The rover's top deck is its radiator, and it needs a surface that sheds about 13 W at 35 °C with the lunar sun 43° high. The deck is flat, 390 x 144 mm; x and y run from its middle.

Keep clear of what stands on it: the mast's base (x beyond 104, y within ±32), a launch lock 28 x 70 at (-132, -11), an antenna 50 x 50 at (-20, 0), a whip's base 14 x 29 at (-75, -52) and its rest 24 x 12 at (5, -52), and a connector 34 x 8 at (124, 46). Screws with washers up to 7 mm stand at (±175, ±63.5), (±60, ±63.5), (±150, ±42), (30, -51), (70, -51), (-80, 51) and (-120, 51). A 9 mm grommet lip lies at (-113, -50).

Two a year, for vacuum and full sunlight.

Heat leaves only by radiation, so what counts is covered area, high emission and little sunlight taken in. A mirror film of silvered FEP, 0.25 mm thick on 0.05 mm of adhesive, does both: the metal reflects the sun and the plastic in front of it radiates. With emissivity 0.8 and a tenth of the sunlight absorbed, 0.042 m² sheds 17 W and takes in 4 W, which leaves the 13 W asked.

The commoner PET would give that only while it is new. The sun's unfiltered ultraviolet yellows it, and each further tenth of the sunlight absorbed costs another 4 W: at two tenths only 9 W would be left. FEP stays clear in sunlight and keeps to the same two figures. It gives off poisonous fumes under a laser, so it is cut with a knife.

I cut it by knife from 0.3 mm film as one sheet, 388 x 142 mm, 1 mm inside the deck's edge so that it can't be caught and peeled. The mast's base gets a notch with 1 mm to spare and every other fitting a window 0.5 mm larger all round, so they stand on metal, not on film. Washers get 8 mm holes and the grommet 11 mm.

Three slits, 1.5 mm wide, cross the sheet. They stop 3 mm short of its long edges, so it still handles as one piece and goes down in one position.

The part in CadQuery (millimetres):

```python
"""Radiator film: silvered FEP with its adhesive. Cut it with a knife, never a laser: the fumes are poisonous."""

import cadquery as cq

BODY_L = 390
DECK_Y = 72
WALL_X = 153
WALL_T = 6
WALL_MID = WALL_X - WALL_T / 2
WASHER_D = 7
FILM_T = 0.3
TOP_SCREW_Y = 63.5
TOP_SCREW_X = (-175, -60, 60, 175)
FILM_SEAMS, FILM_SEAM_W = (-100, 22, 80), 1.5
WALL_DECK_SCREWS = (-42, 42)
DECK_LEAD_D = 6
PIPE_X = -25
PIPE_Y = 44
PIPE_ARM = 105
SADDLE_L = 60
SADDLE_SCREWS = [(-20, 7), (20, 7)]
PATCH_X = -20
PATCH = 50
WHIP_X = -75
WHIP_Y = -52
WHIP_BASE = (14, 29, 3.5)
WHIP_REST_X, WHIP_REST_L, WHIP_REST_W = 5, 24, 12
HINGE_X = 124
HINGE_Z = 365
BASE_Y = 32
BASE_REAR = -20
MAST_PLUG_Y = 46
MAST_PLUG_FLANGE = (34, 8, 2)
MAST_TOP = 621
LOCK_X = HINGE_X - (MAST_TOP - HINGE_Z)
LOCK_L = 28
LOCK_Y = (-46, 24)
LOCK_LEAD = (-113, -50)
SIDES = (1, -1)  # right, left


def clear_of(size, x=0, y=0):
    """A window that leaves half a millimetre round a piece of that size."""
    return (
        cq.Workplane("XY")
        .center(x, y)
        .rect(size[0] + 1, size[1] + 1)
        .extrude(FILM_T)
        .edges("|Z")
        .fillet(1)
    )


WALL_DECK_HOLES = [(x * WALL_MID, y) for x in (-1, 1) for y in WALL_DECK_SCREWS]
TOP_SCREW_HOLES = [(x, y * TOP_SCREW_Y) for y in (-1, 1) for x in TOP_SCREW_X]
DECK_SCREWS = TOP_SCREW_HOLES + WALL_DECK_HOLES
TOP_SADDLE_HOLES = [
    (PIPE_X + side * (PIPE_ARM - SADDLE_L / 2 - x), -side * (PIPE_Y + y))
    for side in SIDES
    for x, y in SADDLE_SCREWS
]


def deck_plan(end, y, notch_x, notch_y):
    """A rectangle with a notch in front for the mast."""
    return cq.Workplane("XY").polyline(
        [(-end, -y), (end, -y), (end, -notch_y), (notch_x, -notch_y),
         (notch_x, notch_y), (end, notch_y), (end, y), (-end, y)]
    ).close()


y = DECK_Y - 4
seats = [((LOCK_L, LOCK_Y[1] - LOCK_Y[0]), LOCK_X, sum(LOCK_Y) / 2), ((PATCH, PATCH), PATCH_X, 0), (WHIP_BASE, WHIP_X, WHIP_Y),
         ((WHIP_REST_L, WHIP_REST_W), WHIP_REST_X, WHIP_Y), (MAST_PLUG_FLANGE, HINGE_X, MAST_PLUG_Y)]

film = (
    deck_plan(BODY_L / 2 - 1, DECK_Y - 1, HINGE_X + BASE_REAR - 1, BASE_Y + 1)
    .extrude(FILM_T)
    .edges("|Z")
    .fillet(1)
)
for seat in seats:
    film = film.cut(clear_of(*seat))

film = (
    film.faces(">Z").workplane(origin=(0, 0, 0))
    .pushPoints([(x, 0) for x in FILM_SEAMS])
    .rect(FILM_SEAM_W, 2 * y)
    .cutThruAll()
    .faces(">Z").workplane(origin=(0, 0, 0))
    .pushPoints(DECK_SCREWS + TOP_SADDLE_HOLES)
    .hole(WASHER_D + 1)
    .faces(">Z").workplane(origin=(0, 0, 0))
    .pushPoints([LOCK_LEAD])
    .hole(DECK_LEAD_D + 5)
)

result = film
```
